The foot of a round counter is closed by a curved skirt in two equal pieces, one from the front and one from the back. It is what shoes, mops and the foot rail act on.

Requirements, with heights from the floor and radii from the drum's axis:

- It is glued to a base disc of radius 381.9 mm, between 30 and 48 mm high, and reaches the underside of a ring at 113 mm.
- Six uprights stand behind it at radius 381.8 mm; two of them are at ±90°, where the pieces meet.
- It rests on plastic shoes whose tops are 12 mm high.
- It must not stand out beyond the wall above, at radius 400 mm.
- A foot rail on a 460 mm radius is bolted through each piece at ±28° and ±83° from its middle, 70 mm high. Each M8 bolt has a bush of 11.8 mm outside diameter.
- A person of 800 N may stand over one bolt.
- 20 pieces a year.

Twenty curved pieces a year don't pay for a mould, so each is bending plywood, glued up on a form and painted against mop water.

It is 12 mm thick, from radius 382 to 394 mm. That fills the space outside the base disc and stands 6 mm back from the wall above. If one bolt takes the whole 800 N, its bush presses on the wood with 800 / (11.8 × 12) = 5.6 MPa on average. The rail's leverage comes on top and is to be tested.

The piece runs from 12 to 113 mm high, so its lower edge stays off the wet floor and its upper edge meets the ring.

Each piece spans half the circle. Two halves can be pushed on from front and back while the glued skeleton stands on its feet; a closed hoop would have to come from below. The joints fall on the uprights at ±90°, which back them. Four 12 mm holes take the bushes with 0.2 mm of play.

CAD program (FreeCAD, mm):

```python
"""Plinth half."""

import math
import FreeCAD as App
import Part
from FreeCAD import Vector

DRUM_R, WALL_T = 400, 6
LINING_R = DRUM_R - WALL_T
PLINTH_Z, PLINTH_T = 12, 12
WALL_Z = 113
HAND_POST_A = 28
FOOT_RAIL_Z = 70
FOOT_POST_A = [-83, -HAND_POST_A, HAND_POST_A, 83]
FOOT_POST_AT = [(a, FOOT_RAIL_Z) for a in FOOT_POST_A]
FOOT_BUSH_HOLE = 12
Z = Vector(0, 0, 1)


def sin(a):
    return math.sin(math.radians(a))


def cos(a):
    return math.cos(math.radians(a))


def polar(r, a, z=0):
    return Vector(r * sin(a), -r * cos(a), z)


def wall_holes(places, d):
    return [Part.makeCylinder(d / 2, 30, polar(DRUM_R - 20, a, z), polar(1, a)) for a, z in places]


BUTT_A = 0.01  # half the glue line of a butt joint in the drum

start, end = BUTT_A - 90, 90 - BUTT_A
inner_r = LINING_R - PLINTH_T
profile = Part.Face(Part.makePolygon([
    polar(LINING_R, start, PLINTH_Z),
    polar(inner_r, start, PLINTH_Z),
    polar(inner_r, start, WALL_Z),
    polar(LINING_R, start, WALL_Z),
    polar(LINING_R, start, PLINTH_Z),
]))
plinth = profile.revolve(Vector(0, 0, 0), Z, end - start)
plinth = plinth.cut(wall_holes(FOOT_POST_AT, FOOT_BUSH_HOLE))

result = plinth
Part.show(result)
```
